First reduction gear in a toy robot's closed gearmotor. It turns the drive through 90° and passes it on.

- Heights are from the gear's lower end face.
- It spins on a fixed 2 mm steel pin, between two bosses 6.7 mm apart. The pin already stands in the case, and the gear goes onto it lower end first.
- The motor's axis crosses the pin at right angles, at height 5.2 mm. Its bevel pinion has 10 teeth of module 0.6, profile shift +0.35, and teeth from 6.6 to 9.2 mm from the crossing point.
- This gear turns at a third of motor speed: about 3,200 rpm.
- It drives a spur wheel of 30 teeth, module 0.6, shift -0.35, at 12.0 mm centre distance and heights 3.9 to 5.9 mm. That wheel also turns three times slower.
- Peak torque here: 0.011 N m.
- 20,000 a year, at low cost.

Two ratios of 3 call for a bevel wheel of 30 teeth and a spur pinion of 10. Moulding them as one acetal piece removes a joint, and acetal runs on the steel pin without a bush.

The load is small: 0.011 N m at the pinion's 3 mm radius is 3.7 N.

The bevel teeth take the opposite shift, -0.35, to suit the motor's pinion. They end at a diameter of 18.2 mm. Their highest edge is 3.3 mm above the lower face, so the spur wheel passes 0.6 mm over them. Inside the teeth, the wheel is cut back to a web 1.6 mm thick.

The spur pinion runs through the whole 6.5 mm length, which leaves 0.2 mm of end play between the bosses. The bore is 2.1 mm. With the 0.2 mm chamfer on the pin's end, a plain mouth would leave only 0.25 mm all round to find the pin by, so the bore is countersunk, 2.6 mm wide, at the lower end, which meets the pin first. At the top a countersink would be no help. All teeth lie in one half of the mould and pull straight out.

CAD program (build123d, mm):

```python
"""Bevel gear. The first gear: a bevel wheel with a gap on +x, round a spur pinion with a tooth there. z = 0 is at the motor's axis, 5.2 mm above the lower end face."""

import math
from build123d import *

LEAD_IN = 0.3
WEB_T = 1.6
TRAIN_MODULE, TRAIN_SHIFT, TRAIN_BACKLASH = 0.6, 0.35, 0.08
PINION_TEETH = 10
WHEEL_TEETH = 30
PINION_TIP_R = 3.66
BEVEL_FACE = (6.6, 9.2)
BEVEL_BACK = 5.2
PIN_D = 2
COMPOUND_L = 6.5
TRAIN_PLAY = 0.1


def polar(r, degrees):
    return r * math.cos(math.radians(degrees)), r * math.sin(math.radians(degrees))


def bearing(a, b):
    """Direction from a to b in degrees."""
    return math.degrees(math.atan2(b[1] - a[1], b[0] - a[0]))


def half_section(*points):
    """A profile (r, z) to revolve about z."""
    with BuildSketch(Plane.XZ) as profile:
        Polygon(*points, align=None)
    return profile.sketch


def tooth_half(module, teeth, backlash, shift, at):
    """Half the angle that an involute tooth of 20 degrees takes at that radius."""
    pressure, r = math.radians(20), module * teeth / 2
    involute = lambda a: math.tan(a) - a
    thickness = module * (math.pi / 2 + 2 * shift * math.tan(pressure)) - backlash
    return math.degrees(thickness / 2 / r + involute(pressure) - involute(math.acos(min(r * math.cos(pressure) / at, 1))))


def gear_outline(module, teeth, backlash, shift=0.0, tip=None):
    """Involute teeth of 20 degrees, one of them on +x."""
    r = module * teeth / 2
    base, root, tip = r * math.cos(math.radians(20)), r - module * (1.25 - shift), tip or r + module * (1 + shift)
    half = lambda at: tooth_half(module, teeth, backlash, shift, at)
    foot = max(base, root) if base - root > 0.05 else root
    with BuildSketch() as outline:
        with BuildLine():
            for k in range(teeth):
                mid, step = k * 360 / teeth, 360 / teeth
                for way in (-1, 1):
                    ThreePointArc(*[polar(at, mid + way * half(at)) for at in (foot, (foot + tip) / 2, tip)])
                    if foot > root:
                        Line(polar(root, mid + way * half(foot)), polar(foot, mid + way * half(foot)))
                Line(polar(tip, mid - half(tip)), polar(tip, mid + half(tip)))
                Line(polar(root, mid + half(foot)), polar(root, mid + step - half(foot)))
        make_face()
    return outline.sketch


WHEEL_ADDENDUM = TRAIN_MODULE * (1 - TRAIN_SHIFT)


def train_pinion():
    return gear_outline(TRAIN_MODULE, PINION_TEETH, TRAIN_BACKLASH, TRAIN_SHIFT, PINION_TIP_R)


def back_cone(teeth, mate, height):
    """(r, z) at that height over a bevel gear's pitch circle. The apex is the origin, and the gear lies below it."""
    r, z = polar(height, bearing((0, 0), (mate, teeth)))
    return TRAIN_MODULE * teeth / 2 + r, z - TRAIN_MODULE * mate / 2


def bevel_gap(teeth, mate, shift):
    """The gap on +x between two bevel teeth: involute on the back cone, and running to the apex."""
    stretch = math.hypot(teeth, mate) / mate
    r = TRAIN_MODULE * teeth * stretch / 2
    root, tip = TRAIN_MODULE * (shift - 1.25), TRAIN_MODULE * (shift + 1.1)
    foot = max(root + 0.05, r * (math.cos(math.radians(20)) - 1))
    pitch_r, pitch_z = back_cone(teeth, mate, 0)
    heel, flank = Plane((pitch_r, 0, pitch_z), (0, 1, 0), (pitch_r, 0, pitch_z)), []
    for height in (root, foot, (foot + tip) / 2, tip):
        at, z = back_cone(teeth, mate, height)
        turn = 180 / teeth - stretch * tooth_half(TRAIN_MODULE, teeth * stretch, TRAIN_BACKLASH, shift, r + height)
        ray = Vector(*polar(at, turn), z)
        flank.append(heel.to_local_coords(ray * (heel.origin.length / ray.dot(heel.z_dir))))
    with BuildPart() as gap:
        for size in (0.6, 1.15):
            with BuildSketch(Plane(heel.origin * size, heel.x_dir, heel.z_dir)):
                with BuildLine():
                    right, left = ([(way * size * p.X, size * p.Y) for p in flank] for way in (1, -1))
                    Polyline(left[1], left[0], right[0], right[1])
                    ThreePointArc(*right[1:])
                    Line(right[-1], left[-1])
                    ThreePointArc(*left[1:])
                make_face()
        loft(ruled=True)
    return gap.part


r, z = back_cone(WHEEL_TEETH, PINION_TEETH, WHEEL_ADDENDUM)
toe, web, gap = BEVEL_FACE[0], WEB_T - BEVEL_BACK, bevel_gap(WHEEL_TEETH, PINION_TEETH, -TRAIN_SHIFT)
with BuildPart() as gear:
    revolve(half_section((0, -BEVEL_BACK), (r, -BEVEL_BACK), (r, z), (toe, toe * z / r), (toe - LEAD_IN, web), (0, web)))
    with PolarLocations(0, WHEEL_TEETH):
        add(gap, mode=Mode.SUBTRACT)
    extrude(Plane.XY.offset(-BEVEL_BACK) * train_pinion(), COMPOUND_L)
    with Locations(Location((0, 0, -BEVEL_BACK), (180, 0, 0))):  # the lower end goes onto the pin first
        CounterSinkHole((PIN_D + TRAIN_PLAY) / 2, PIN_D / 2 + LEAD_IN, counter_sink_angle=90)

result = gear.part
```
